Please design the top layer of an electrostatic wafer chuck, the one that the 200 mm wafer lies on.

Below it lies a metal film, 192 mm in diameter, at 1 kV against the wafer. The film is let into a ceramic body of 196 mm diameter. From the centre, that body has a 1.5 mm helium hole in the middle and three 4 mm holes for lift pins at 45 mm radius, at 90°, 210° and 330°. The film stays 2 mm back from the edge of each hole.

Helium at 1.3 kPa has to spread under the wafer and carry its heat down, without lifting it and with little leaking out at the rim. Reckon with a mean gap of 0.005 mm between wafer and face.

The surface meets chlorine, fluorine and oxygen plasma whenever no wafer covers it, and must not shed metal. One per machine, 20 a year.

The layer must insulate, resist the plasma and still let the field through. Alumina does all three and matches the body below.

Thickness decides the grip. With a permittivity near 10, 0.3 mm counts as 0.03 mm of air. With the 0.005 gap, 1 kV gives about 28 kV/mm there, and a pull of 3.5 kPa against the helium's 1.3. At 0.6 mm the pull would drop to about 1.0 kPa and the wafer would lift.

Two ring grooves, at 90 and 60 mm radius, and six spokes spread the helium from the centre. They are 2 mm wide and 0.05 deep, so 0.25 mm of insulation stays under them. The lift pins' holes lie midway between spokes. Outside the last groove a 7 mm land seals against the wafer.

The disc is pressed and fired with stock on its face, and without its grooves: a disc this wide warps by tenths of a millimetre in the kiln, far more than their depth. Its back is lapped, and metallised for brazing only where the film lies. The bare 2 mm at the rim and round each hole gets glass frit, which melts with the braze and closes the slit, so that nothing live shows at the rim or in the holes. Left open, the slit would let helium in to the film's edge, and at 1.3 kPa a few hundred volts strike through 2 mm of it. The face is ground and lapped on the brazed chuck, to 0.3 mm over the film. Last, the grooves are blasted 0.05 deep with alumina grit through a mask.

CAD program (CadQuery, mm):

```python
"""Chuck face. The dielectric over the film."""

import cadquery as cq

WAFER_D = 200
FILM_DEPTH = 0.3
CHUCK_D = WAFER_D - 4
HELIUM_BORE = 1.5
PIN_R = 45
HELIUM_RINGS, HELIUM_SPOKES, HELIUM_GROOVE = (90, 60), 6, (2, 0.05)  # radii, number, width and depth
PIN_D = 3


def chuck_disc(thick):
    return (
        cq.Workplane("XY")
        .circle(CHUCK_D / 2)  # wafer chuck 200
        .extrude(thick)
        .cut(cq.Workplane("XY").polarArray(PIN_R, 90, 360, 3).circle((PIN_D + 1) / 2).extrude(thick))
        .cut(cq.Workplane("XY").circle(HELIUM_BORE / 2).extrude(thick))
    )


wide, deep = HELIUM_GROOVE
face = chuck_disc(FILM_DEPTH)

# they spread the helium under the wafer, whose rim seals on the outer land
top = cq.Workplane("XY", origin=(0, 0, FILM_DEPTH))
spoke = top.rect(2 * HELIUM_RINGS[0], wide).extrude(-deep)  # two opposite spokes in one
grooves = spoke
for k in range(1, HELIUM_SPOKES // 2):
    grooves = grooves.union(spoke.rotate((0, 0, 0), (0, 0, 1), 360 * k / HELIUM_SPOKES))
for radius in HELIUM_RINGS:
    grooves = grooves.union(top.circle(radius + wide / 2).circle(radius - wide / 2).extrude(-deep))

result = face.cut(grooves)
```
